Design the upright that carries a patrol robot's camera mast, 60 a year. It stands on a steel cross tube 50 mm wide fore and aft, and a steel mast plate lies 313 mm above that tube. Water tanks and their trays leave a gap 42 mm wide across the robot. Two 30 mm square steel arms meet its front and rear faces, centred 183 mm above the cross tube. From them hang lift actuators, 180 mm in front of the post's axis and 118 mm behind it; each pulls with up to 750 N, sometimes alone. The mast weighs 12 kg, with its centre about 670 mm above the cross tube, and the robot brakes at 3.3 m/s². The space is damp.

The worst bending is fore and aft: 750 N × 0.18 m = 135 N m from the front actuator alone, plus 12 × 3.3 × 0.67 = 27 N m from braking. The gap between the tanks limits the width but not the depth.

That calls for a rectangular tube set edgewise. I use S235, 50 × 30 × 2 mm, with the 50 mm side along the robot. It covers the full width of the cross tube and leaves 6 mm to the trays on each side. Its section modulus is about 3,900 mm³, so the stress is 162,000 / 3,900 = 42 MPa, low enough to leave room for the welds.

The tube is sawn square to 313 mm. Both ends are closed by welding, so the hollow needs a vent. A 4.5 mm hole goes through one wide face, on its centre line, where fore-and-aft bending puts almost no stress, and a quarter of the length from one end, clear of the arms. Because the space is damp, the frame is painted once it is welded, and the vent is then plugged to keep moisture off the bare steel inside.

The model, in FreeCAD:

```python
"""Mast post, drawn lying down: y runs up the post from its mid-length, so the cross tube is at y = -156.5; x runs fore and aft."""

import FreeCAD as App
import Part
from FreeCAD import Vector

TUBE, BEAM, TUBE_WALL, TUBE_R = 30, 50, 2, 3
PLATE_T = 6
DECK_Z = 330
COVER_WALL = 3
SPINE_TOP = 652


def rounded_bar(length, w, h, r):
    """Solid bar along y, centred on the origin, with its long edges rounded."""
    bar = Part.makeBox(w, length, h, Vector(-w / 2, -length / 2, -h / 2))
    long_edges = [e for e in bar.Edges if abs(e.CenterOfMass.y) < 1e-6]
    return bar.makeFillet(r, long_edges)


def tube(length, w=TUBE, h=TUBE, wall=TUBE_WALL, r=TUBE_R):
    """Hollow section, centred on the XZ plane."""
    outer = rounded_bar(length, w, h, r)
    inner = rounded_bar(length, w - 2 * wall, h - 2 * wall, r - wall)
    return outer.cut(inner)


def vented_tube(length, w=TUBE):
    """A length of frame tube with the vent that a welded hollow needs."""
    vent = Part.makeCylinder(4.5 / 2, TUBE_WALL, Vector(0, length / 4, -TUBE / 2))
    return tube(length, w).cut(vent)


MAST_TOP = SPINE_TOP - COVER_WALL


def make_mast_post():
    return vented_tube(MAST_TOP - PLATE_T - DECK_Z, BEAM)


result = make_mast_post()
Part.show(result)
```
